A press cylinder's ram slides through this bearing, which takes all the side load at the front. Distances run from the open end of its seat.

- Seat: steel, 73 H6, 68 mm deep to a shoulder. The sleeve must stay put without screws and be replaceable.
- Ram: 62.91 mm, hard-chromed over a 54 HRC surface, sliding at up to 125 mm/s over 200 mm. It must not be scored.
- Grease enters through two opposite 3 mm holes in the seat's wall, 34 mm from the open end. The sleeve may stand at any angle to them.
- Side load: 1.64 kN with a 50 kg tool on a horizontal ram at full stroke.
- A wiper ahead of it keeps out most dust and splash.
- Quantity: 200 a year.

The ram is the expensive partner, so the sleeve must be the softer one: phosphor bronze, turned from tube. Outside and bore are cut in one set-up, so the wall is even.

At 1.64 kN the pressure is 1,640 / (63 × 62) = 0.4 MPa, which is light for greased bronze. The sleeve fills the 68 mm seat because a long bearing holds the ram straighter.

The outside is 73.07 mm, a press fit. Pressing closes the bore by about 0.05 mm, so it is turned to 63.05 and ends near 63, leaving 0.09 mm on the ram's diameter. Chamfers of 1 mm at both outer ends start the press.

Grease arrives at an unknown angle. A groove 5 mm wide and 1 mm deep runs round the outside, a matching one round the bore, and two opposite 3 mm holes join them. Between the grooves 3 mm of bronze remain.

The model, in CadQuery:

```python
"""Guide sleeve."""

import cadquery as cq

EDGE, LEAD_IN = 0.5, 1
GREASE_WAY = 3
RAM_D = 63
SLEEVE_D = 73
SLEEVE_L = 68
SLEEVE_PRESS = 0.07
SLEEVE_SHRINK = 0.05
GREASE_GROOVE_W, GREASE_GROOVE_DEPTH = 5, 1

sleeve = (
    cq.Workplane("XY")
    .circle((SLEEVE_D + SLEEVE_PRESS) / 2)
    .circle((RAM_D + SLEEVE_SHRINK) / 2)
    .extrude(SLEEVE_L)
)
sleeve = sleeve.edges("%CIRCLE").edges(cq.selectors.RadiusNthSelector(-1)).chamfer(LEAD_IN)
sleeve = sleeve.edges("%CIRCLE").edges(cq.selectors.RadiusNthSelector(0)).chamfer(EDGE)

groove_plane = cq.Workplane("XY", origin=(0, 0, (SLEEVE_L - GREASE_GROOVE_W) / 2))
feed_groove = (
    groove_plane
    .circle(SLEEVE_D / 2 + 1)
    .circle(SLEEVE_D / 2 - GREASE_GROOVE_DEPTH)
    .extrude(GREASE_GROOVE_W)
)
grease_groove = groove_plane.circle(RAM_D / 2 + GREASE_GROOVE_DEPTH).extrude(GREASE_GROOVE_W)
grease_way = (
    cq.Workplane("YZ", origin=(0, 0, SLEEVE_L / 2))
    .circle(GREASE_WAY / 2)
    .extrude(SLEEVE_D, both=True)
)

result = sleeve.cut(feed_groove).cut(grease_groove).cut(grease_way)
```
